Design the disc of the front wheel that a rubber track turns round on a tracked demolition robot.

Take the middle of the axle as datum. The disc goes on a steel hub of 66 mm diameter and 86 mm length, which carries the bearings. The track's inner face must run at a radius of 122 mm. Two rows of rubber guide lugs stand inward from the track, with their inner sides 16 mm either side of the middle. Between the rows the track has windows 38 mm long and 26 mm wide at 72 mm pitch, with solid lands between them.

Loads are 10 kN from track tension and 3 kN sideways at the rim. Mud and broken concrete get everywhere. 300 a year.

The wheel has to run between the lugs, which leaves 32 mm. I make it 25 mm wide, with 3.5 mm free on each side. It bears on the lands between the windows. Over a 38 mm window the rim sinks only 19² / (2 × 122) = 1.5 mm, so it rolls across without dropping in.

That makes it a flat disc, laser-cut from 25 mm S355 plate, 244 mm across. The middle hole is cut at 64 mm and then bored to 66.2 mm, because a laser's cut through 25 mm of plate can taper by more than the 0.2 mm of play. The disc then slips over the hub and is welded there.

Six 36 mm holes on a 156 mm circle take out 1.2 kg. They leave 42 mm of plate between them and a 26 mm rim outside. A spoke is narrowest at a radius of 78 × cos 30° = 67.5 mm, which is 54 mm in from the rim's edge. If one of these spokes took the whole side load, it would see 3,000 × 54 / (42 × 25² / 6) = 37 MPa, so the holes cost nothing that matters.

The part in build123d (millimetres):

```python
"""Idler wheel."""

import math
from build123d import *

TRACK_IN_R = 122
IDLER_HUB_D = 66
CUT = Mode.SUBTRACT


def polar(r, angle, about=(0, 0)):
    return about[0] + r * math.cos(math.radians(angle)), about[1] + r * math.sin(math.radians(angle))


def circle_of(d, count, first=0, about=(0, 0)):
    return [polar(d / 2, first + k * 360 / count, about) for k in range(count)]


def disc(d, at=(0, 0)):
    return Face(Wire.make_circle(d / 2, Plane((*at, 0))))


def slab(sketch, z0, z1, plane=Plane.XY, mode=Mode.ADD):
    """Extrudes one sketch or several from z0 to z1 above their plane."""
    faces = [plane.offset(z0).location * f for f in (sketch if isinstance(sketch, list) else [sketch])]
    extrude(faces, z1 - z0, dir=plane.z_dir, mode=mode)


def rounds(d, places, z0, z1, plane=Plane.XY):
    slab([disc(d, p) for p in places], z0, z1, plane)


def holes(d, places, z0=-30, z1=30, plane=Plane.XY):
    slab([disc(d, p) for p in places], z0, z1, plane, CUT)


with BuildPart() as part:
    rounds(2 * TRACK_IN_R, [(0, 0)], -12.5, 12.5)
    holes(IDLER_HUB_D + 0.2, [(0, 0)])
    holes(36, circle_of(156, 6))

result = part.part
```
